We need the sliding rod of an air escapement, 2,000 a year. Positions are in mm from the body's front face, with the rod fully out; it then travels 19.05 back.

The tip stands 47.9 ahead. A finger fits flats 11.05 across and 25.4 long, with 10-32 screws 6.35 and 19.05 from the tip. A guide 12.55 square reaches from 0 to 26.1 behind and must stop twist. A bushing of about 8.1 bore lies 55.6 to 62.2 behind. The piston's front end is 63.0 behind, with a pilot bore 8 wide and 3.8 deep, then 1/4-28 thread to 76.1. Two O-rings seal on the shank and must pass its end unhurt: 7.65 x 1.78 in a gland of 11 bore, 53.3 to 55.6 behind, and 7.5 x 1 in the pilot bore. A stop screw with a 5.2 flat point meets the rod itself 95.75 behind.

A cross shuttle, 7.8 thick with half-round ends, has its middle 30.1 behind. When blocking, its end is 4.5 from the rod's axis. The rod may then drop back 0.64, and must push the shuttle aside once it is free.

Loads: 314 N push, 265 N pull, 17.8 N sideways at the finger, and about 5.7 kN on the rear end. Expect condensation.

A square section stops twist without a second guide, so the rod starts as square 42CrMo4 bar. It is milled from both flanks, and its shank is turned. The running surfaces are hardened and ground, and nickel plating resists condensation.

The 12.45 mm square is 75 mm long and fills the guide even when fully out. Its shoulder lies 27.1 mm behind the front face. The shoulder's upright edges are rounded to 1 mm and act as cams: they meet the shuttle's round end after about 0.3 mm, along a line, and can push it sideways.

The 7.94 mm shank passes the blocking shuttle with 0.5 mm to spare. It flares to 10.4 mm at the shoulder, clear of the shuttle's path.

The 1/4-28 stud is 9.9 mm long and ends 0.6 mm behind the piston, so the stop screw strikes solid steel and not the thread joint. On the 5.1 mm end face, 5.7 kN gives 280 MPa.

The model, in CadQuery:

```python
"""Rod. Along Y, from the shoulder."""

from math import radians, sqrt, tan
import cadquery as cq

NO10 = (4.83, 0.794, 4.05)  # 10-32 UNF
STUD = (6.35, 0.907, 5.5)  # 1/4-28 UNF
EDGE_BREAK = 0.2
SHORT_LEAD = 0.5
LEAD_ANGLE = 30
LEAD_SLOPE = tan(radians(LEAD_ANGLE))
BODY_L = 98.6
SQUARE, SQUARE_L, PROJECTION = 12.45, 75, 47.9
SHOULDER_Y = BODY_L + PROJECTION - SQUARE_L
FLATS, FLATS_L = 11.05, 25.4
TIP_HOLE, TIP_HOLE_PITCH, TIP_SINK = 6.35, 12.7, 5.6
TIP_HOLES = [SQUARE_L - TIP_HOLE - k * TIP_HOLE_PITCH for k in range(2)]
SHANK_D = 7.94
FLARE_D, FLARE_R = 10.4, 5.6  # the shank flares into the shoulder, inside the paths of the shuttle and of the cams' cutter
FLARE_L = sqrt(FLARE_R**2 - (FLARE_R - (FLARE_D - SHANK_D) / 2) ** 2)
CAM_R = 1  # the shoulder's upright edges are rounded into the flanks: they are the cams, and bear on the shuttle along a line
STUD_L, RELIEF_D, RELIEF_W = 9.9, 5.1, 1.85  # the piston screws onto this stud, whose solid end stands out behind it as the rear stop
BORE_DEPTH = 32.9
PAD_T = 1.5
PISTON_L = 8.9
HUB_L = 4.2
PILOT_DEPTH = 3.8
PISTON_Y = BORE_DEPTH - PAD_T - PISTON_L
HUB_END = PISTON_L + HUB_L
SHANK_L = SHOULDER_Y - (PISTON_Y + HUB_END - PILOT_DEPTH)
ON_AXIS = (True, False, True)


def through(d, length, mouth):
    """A through hole from z = 0 downward, countersunk at both ends."""
    r = d / 2
    return (
        cq.Workplane("XZ")
        .polyline([(0, 0), (r + mouth, 0), (r, -mouth), (r, mouth - length), (r + mouth, -length), (0, -length)])
        .close()
        .revolve(360, (0, 0, 0), (0, 1, 0))
    )


r, stud, relief, end = SHANK_D / 2, STUD[0] / 2, RELIEF_D / 2, -SHANK_L - STUD_L
flats = cq.Workplane("XY", origin=(0, SQUARE_L - FLATS_L, 0)).box(FLATS, FLATS_L, SQUARE, centered=ON_AXIS)
rod = (
    cq.Workplane("XY")
    .box(SQUARE, SQUARE_L - FLATS_L, SQUARE, centered=ON_AXIS)
    .union(flats)
    .edges("|Y")
    .chamfer(EDGE_BREAK)
)

# The two cams, and lead-ins above and below for the guide
plan = (
    cq.Workplane("XY")
    .box(SQUARE, SQUARE_L, 2 * SQUARE, centered=ON_AXIS)
    .edges("|Z and <Y")
    .fillet(CAM_R)
)
lead = (
    cq.Workplane("YZ")
    .polyline([(0, SQUARE / 2 - CAM_R * LEAD_SLOPE), (CAM_R, SQUARE / 2), (0, SQUARE / 2)])
    .close()
    .extrude(SQUARE, both=True)
)
rod = rod.intersect(plan).cut(lead).cut(lead.mirror("XY"))

# Flare, shank and stud
shank = (
    cq.Workplane("XY")
    .polyline([
        (0, 0), (0, end), (relief, end), (stud, end + stud - relief), (stud, -SHANK_L - RELIEF_W), (relief, -SHANK_L - RELIEF_W),
        (relief, -SHANK_L), (r - SHORT_LEAD * LEAD_SLOPE, -SHANK_L), (r, SHORT_LEAD - SHANK_L),
    ])
    .lineTo(r, -FLARE_L)
    .tangentArcPoint((FLARE_D / 2, 0), relative=False)
    .close()
    .revolve(360, (0, 0, 0), (0, 1, 0))
)
rod = rod.union(shank)

# The user's finger is screwed to the flats: 10-32 UNF
tip_hole = through(NO10[0], FLATS, (TIP_SINK - NO10[0]) / 2).rotate((0, 0, 0), (0, 1, 0), 90)
for y in TIP_HOLES:
    rod = rod.cut(tip_hole.translate((FLATS / 2, y, 0)))

result = rod
```
